Behind the suction mouth of a robot vacuum cleaner, something has to stop crumbs from slipping past and keep the fan from drawing its air from the rear. Heights count from the floor. The mouth is 73.4 mm wide, and its rear wall offers an upright face from 8 to 13 mm, where the cleaner's underside begins. The piece should come close to a hard floor without dragging on it, brush through short carpet, and give way when the cleaner crosses an 8 mm door sill in either direction. It meets grit and damp. One is used in each cleaner, 60,000 a year.

The piece must bend flat over a sill and spring back, so it is rubber. A plain strip does the job, and a steel-rule die cuts it from EPDM sheet without a mould; EPDM bears damp and ageing well.

It is 71 mm long, which leaves 1.2 mm at each end of the mouth. Of its 12 mm height, 4.8 mm is glued to the rear wall and 7.2 mm hangs free below it. That free length lets it fold back under the wall, or forward under the mouth in reverse.

The lower edge ends 0.8 mm above a hard floor: no drag there, but a narrow gap that pushes crumbs forward and makes most of the air come from the front. On carpet it reaches into the pile. The sheet is 1.5 mm thick, and the corners have a 1 mm radius.

CAD program (FreeCAD, mm):

```python
"""Scraper, drawn lying flat and centred on the origin: x runs along the mouth, y is its height.

In the cleaner it stands upright, its middle 6.8 mm above the floor.
"""

import FreeCAD as App
import Part
from FreeCAD import Vector

SCRAPER = (71, 12, 1.5)

length, width, thickness = SCRAPER
corner = 1

piece = Part.makeBox(length, width, thickness, Vector(-length / 2, -width / 2, 0))
upright = [
    e for e in piece.Edges
    if abs(e.Vertexes[0].Z - e.Vertexes[-1].Z) > thickness / 2
]
piece = piece.makeFillet(corner, upright)

result = piece
Part.show(result)
```
